A machine table stands on four pairs of mild steel legs. This part ties the front leg of a pair to the rear one, once near the floor and once under the table top.

- The legs are 50 mm square. Their facing sides are 617 mm apart and parallel.
- The upper ones lie directly under a flat table plate; the lower ones carry 4 mm steel shelves on top.
- On some, a 50 mm square tube or post meets the side, top or underside, centred 310 mm from the front leg.
- Worst load: 1,000 N at mid-length, the weight of a press. Sag there at most 0.3 mm.
- The finished frame is painted and stands in a dry hall.
- 320 a year.

The load is small, so stiffness and easy joints decide. I use S235 square tube, 50 x 50 x 2.5 mm. It is as wide as the legs and the tubes that meet it, so their sides come flush. Along a flush side the weld fills the groove that the leg's rounded edge leaves; plain fillets go only where two faces meet in a corner. On top of the upper rails the weld is ground flat, so that the table plate lies down.

At mid-length 1,000 N makes 154 N m. On the 6,400 mm³ that a vent hole leaves there, that is 24 MPa, and the rail sags 0.14 mm even if its ends are taken as free to turn.

The piece is sawn square to 617 mm and needs only one hole. Welding closes both ends, and hot air trapped inside would blow through the last of the weld. A 4 mm vent at mid-length lets it out, and its edge is broken. It looks down, away from shelf and table plate. Where a post meets the underside, the vent opens into the post, which has a vent of its own.

The part in build123d (millimetres):

```python
"""Cross rail, drawn standing: z runs from the front leg to the rear one, and x looks up, so the vent is in the underside."""

from build123d import *

UP = Vector(0, 0, 1)
RIGHT = Vector(1, 0, 0)
BACK = Vector(0, 1, 0)
STANDING = (Align.CENTER, Align.CENTER, Align.MIN)
CUT = Mode.SUBTRACT
LEAD_IN = 0.5


def aim(point, way=UP, across=None):
    """A place at point whose z looks along way and whose x looks along across."""
    return Plane(Vector(point), across if across else RIGHT if abs(way.X) < 0.9 else BACK, way).location


TUBE = 50
TUBE_WALL = 2.5
TUBE_R = 5
VENT = 4
LEG_Y = (25, 692)
DEPTH = LEG_Y[1] - LEG_Y[0] - TUBE


def boss(points, way, d, length, mode=Mode.ADD):
    with Locations(*[aim(p, way) for p in points]):
        Cylinder(d / 2, length, align=STANDING, mode=mode)


def local(at, point, way):
    """A point and a direction of the machine, as the piece that lies at `at` has them."""
    there = (at.inverse() * Pos(point)).position
    return there, (at.inverse() * Pos(Vector(point) + way)).position - there


def bore(at, points, way, d, depth, lead_in=False):
    """Holes from points of the machine, in the piece that lies at `at`."""
    spots = [local(at, p, way) for p in points]
    boss([p for p, _ in spots], spots[0][1], d, depth, CUT)
    if lead_in:
        with Locations(*[aim(p, w) for p, w in spots]):
            Cone(d / 2 + LEAD_IN, d / 2, LEAD_IN, align=STANDING, mode=CUT)


side = TUBE
length = DEPTH
vent = True

with BuildPart() as p:
    with BuildSketch():
        RectangleRounded(side, side, TUBE_R)
        RectangleRounded(side - 2 * TUBE_WALL, side - 2 * TUBE_WALL, TUBE_R - TUBE_WALL, mode=CUT)
    extrude(amount=length)
    if vent:
        bore(Pos(), [(-side / 2, 0, length / 2)], RIGHT, VENT, TUBE_WALL, lead_in=True)

result = p.part
```
